Front and rear legs of a folding chair hinge together under each armrest. This piece is the rear leg's half of the hinge. Datum: the hinge axis; "down" is along the rear leg.

- Rear leg: oval tube, 44 × 25 mm, wall 2, cut square 38 mm down; its centreline lies 18 mm behind the axis. A 4.5 mm hole is in its front face, 13 mm from the end.
- Front half: a fork with a 16.4 mm slot and a knuckle of 23.5 mm radius, turning 56°.
- Hinge pin: 8 mm.
- A 3 mm steel plate turns on the same pin, in the middle plane, and reaches upward.
- The armrest's underside lies 28 mm above the axis. Closing the legs must push it out to about 40 mm.
- Load: 650 N at the pin.
- Outdoors; 40,000 a year, the same left and right.

The shape has an oval spigot, a blade in the fork, a slit for the steel plate and a shoulder for the armrest. One moulding in PA6-GF30 gives all four, with side cores for the spigot's hollow, the slit and the rivet hole.

The spigot is 39.6 × 20.6 mm and 35 long, 0.2 mm clear all round. A 4.2 mm hole takes a blind rivet through the tube's front face. The blade is 15.6 mm thick, which leaves 0.4 mm on each side in the fork. A 3.6 mm slit splits it for the 3 mm plate, and shallow pockets leave 3.5 mm of plastic on each side of the slit. On the 8.2 mm bore, 650 N over the remaining 12 mm is under 7 MPa.

The neck follows the tube's outline and is cut back to a 24 mm radius round the fork's knuckle. Behind the axis it rises into a rounded shoulder, 40 mm out, which comes round under the armrest and lifts it as the legs close.

CAD program (FreeCAD, mm):

```python
"""Leg tongue."""

from math import radians, sqrt, tan

import FreeCAD as App
import Part
from FreeCAD import Vector

WALL = 2
LEG_W = 25
REAR_DEPTH = 44
REAR_OFFSET = -18
REAR_NECK = 38
LEG_KNUCKLE = 23.5
KNUCKLE_GAP = 0.5
EDGE_R = 2
TONGUE_NECK = [(REAR_NECK, -41), (REAR_NECK, 10), (-8, 10), (-8, -31), (0.5, -40.5, 8)]  # its shoulder lifts the armrest as the legs close
DRAFT = 1
SLIDE_DRAFT = 0.6
SHELL = 3.5
TONGUE_W = 15.6
TONGUE_R = 18
HUB_R = 7.5
SPIGOT_L, SPIGOT_PLAY, RIVET_AT = 35, 0.4, 13
TONGUE_WEB = [(-7, 0), (0, 0), (25, -3), (22, -24), (-7, -28)]
TONGUE_HOLLOW = [(-3.5, 0), (0, 0), (21.5, -6.5, 1.5), (16, -16, 8), (5, -23, 8), (-3.5, -22.8, 1)]
TONGUE_SLIT = 3.6
TONGUE_SLIT_END = 16
RIVET_D = 4
RIVET_HOLE = 4.2
RIVET_GRIP = 5.5
PLAY = 0.2
SLEEVE_D = 8

ORIGIN = Vector(0, 0, 0)
Z = Vector(0, 0, 1)


def corner_points(corners, inset):
    """One point for each sharp corner of a convex outline, three for each round one."""
    points = [Vector(*c[:2], 0) for c in corners]
    stops = []
    for i, corner in enumerate(corners):
        before = (points[i] - points[i - 1]).normalize()
        after = (points[(i + 1) % len(points)] - points[i]).normalize()
        inward = (after - before) * (1 / before.cross(after).Length)
        p = points[i] + inward * inset
        if len(corner) == 3:
            r = corner[2] - inset
            stops.append([
                p + before * (inward.dot(before) * r),
                p + inward * (r - r / inward.Length),
                p + after * (inward.dot(after) * r),
            ])
        else:
            stops.append([p])
    return stops


def closed(stops):
    """A wire through corners and arcs, with straight lines between them."""
    edges = []
    for stop, following in zip(stops, stops[1:] + stops[:1]):
        if len(stop) == 3:
            edges.append(Part.Arc(*stop).toShape())
        if (following[0] - stop[-1]).Length > 1e-6:
            edges.append(Part.makeLine(stop[-1], following[0]))
    return Part.Wire(edges)


def rounded(*corners, inset=0):
    return closed(corner_points(corners, inset))


def blended(corners, knuckle, r, inset=0):
    """Rounds the corners where a neck leaves a knuckle that is centred on the origin.

    The corners run clockwise; the first two lie inside the knuckle.
    """

    def blend(start, end, side):
        start, end = Vector(*start[:2], 0), Vector(*end[:2], 0)
        along = (end - start).normalize()
        out = Vector(0, 0, side).cross(along)
        h = start.dot(out) + r
        centre = out * h + along * sqrt((knuckle + r) ** 2 - h ** 2)
        to_knuckle = (centre * -1).normalize()
        middle = (to_knuckle - out).normalize()
        return [centre + d * (r + inset) for d in (to_knuckle, middle, out * -1)]

    first = blend(corners[1], corners[2], 1)
    last = blend(corners[0], corners[-1], -1)[::-1]
    top = [last[-1], Vector(0, knuckle - inset, 0), first[0]]
    return closed([last, top, first] + corner_points(corners, inset)[2:])


def oval(x, inset=0):
    """The leg's section, on a plane across the leg at x."""
    centre = Vector(x, REAR_OFFSET, 0)
    ellipse = Part.Ellipse(
        centre + Vector(0, REAR_DEPTH / 2 - inset, 0),
        centre + Vector(0, 0, LEG_W / 2 - inset),
        centre,
    )
    return Part.Wire([ellipse.toShape()])


def drafted(outline, height, z=0):
    """An outline raised from z and narrowed by the draft."""
    bottom = outline(0).translated(Vector(0, 0, z))
    top = outline(height * tan(radians(DRAFT))).translated(Vector(0, 0, z + height))
    return Part.makeLoft([bottom, top], True, True)


def both_sides(half):
    return half.fuse(half.mirror(ORIGIN, Z))


def slab(outline, width):
    """An outline drafted both ways from Z = 0."""
    return both_sides(drafted(outline, width / 2))


def drum(r, width, draft):
    """A round slab; a negative draft widens it."""
    return both_sides(Part.makeCone(r, r - width / 2 * tan(radians(draft)), width / 2))


def pockets(outline, width, web=SHELL):
    """Drafted pockets from both sides, down to a web."""
    return both_sides(drafted(outline, (width - web) / 2, -width / 2))


LEG_TONGUE_HOLE = Vector(REAR_NECK + RIVET_AT, REAR_OFFSET + REAR_DEPTH / 2, 0)


def leg_tongue_core():
    """The hollow in the spigot."""
    r = LEG_KNUCKLE + 3
    x0, x1 = TONGUE_NECK[3][0] + SHELL, REAR_NECK + 2 * SPIGOT_L
    core = Part.makeLoft([oval(x0, WALL + 3.2), oval(x1, WALL + 2.1)], True, True)
    inside = (
        Part.makeBox(200, 300, 300, Vector(SHELL, -150, -150))
        .rotated(ORIGIN, Z, 42)
        .translated(Vector(*TONGUE_NECK[3], 0))
    )
    knuckle = (
        Part.Face(rounded((-r, -r), (r, -r, r), (r, r), (-r, r)))
        .translated(Vector(0, 0, -LEG_W))
        .extrude(Vector(0, 0, 2 * LEG_W))
        .rotated(ORIGIN, Z, DRAFT)
    )
    flat = (
        Part.makeBox(200, 10, LEG_W, Vector(-100, 0, -LEG_W / 2))
        .rotated(ORIGIN, Z, SLIDE_DRAFT)
        .translated(LEG_TONGUE_HOLE - Vector(0, RIVET_GRIP, 0))
    )  # flat for the rivet's tail
    return core.common(inside).cut(knuckle).cut(flat)


def leg_tongue_slit(reach=100):
    """For the steel plate; it widens toward -X, the way its slide leaves."""
    narrow, wide = (TONGUE_SLIT / 2 + s * reach * tan(radians(SLIDE_DRAFT)) for s in (-1, 1))
    section = Part.makePolygon([
        Vector(reach, -reach, -narrow),
        Vector(reach, -reach, narrow),
        Vector(-reach, -reach, wide),
        Vector(-reach, -reach, -wide),
        Vector(reach, -reach, -narrow),
    ])
    plate = Part.Face(section).extrude(Vector(0, 2 * reach, 0))
    outline = Part.makeBox(TONGUE_SLIT_END + 40, 80, 2 * LEG_W, Vector(-40, -50, -LEG_W)).fuse(
        Part.makeCylinder(LEG_KNUCKLE, 2 * LEG_W, Vector(0, 0, -LEG_W))
    )
    return plate.common(outline.removeSplitter())


def neck(inset):
    return rounded(*TONGUE_NECK, inset=inset)


def blade(inset):
    return blended(TONGUE_WEB, TONGUE_R, EDGE_R, inset)


def dish(inset):
    return blended(TONGUE_HOLLOW, TONGUE_R - SHELL, 1.5, inset)


spigot_end = REAR_NECK + SPIGOT_L


def spigot_side(inset):
    return rounded((30, -70), (spigot_end, -70), (spigot_end, 30), (30, 30), inset=inset)


spigot = (
    Part.Face(oval(REAR_NECK - 1, WALL + SPIGOT_PLAY / 2))
    .extrude(Vector(SPIGOT_L + 2, 0, 0))
    .common(slab(spigot_side, LEG_W))
)

tongue = (
    Part.Face(oval(-REAR_NECK))
    .extrude(Vector(2 * REAR_NECK + 1, 0, 0))
    .common(slab(neck, LEG_W + 2))
    .cut(drum(LEG_KNUCKLE + KNUCKLE_GAP, LEG_W + 2, -DRAFT))
    .fuse(slab(blade, TONGUE_W))
    .fuse(spigot)
    .cut(pockets(dish, TONGUE_W, TONGUE_SLIT + 2 * SHELL))
    .fuse(drum(HUB_R, TONGUE_W, DRAFT))
    .cut(leg_tongue_core())
    .cut(leg_tongue_slit())
    .cut(Part.makeCylinder((SLEEVE_D + PLAY) / 2, LEG_W, Vector(0, 0, -LEG_W / 2)))
)

# for the rivet that pins the joint into the leg
rivet_hole = Part.makeCylinder(RIVET_HOLE / 2, 2 * RIVET_D, LEG_TONGUE_HOLE, Vector(0, -1, 0))

result = tongue.cut(rivet_hole).removeSplitter()
Part.show(result)
```
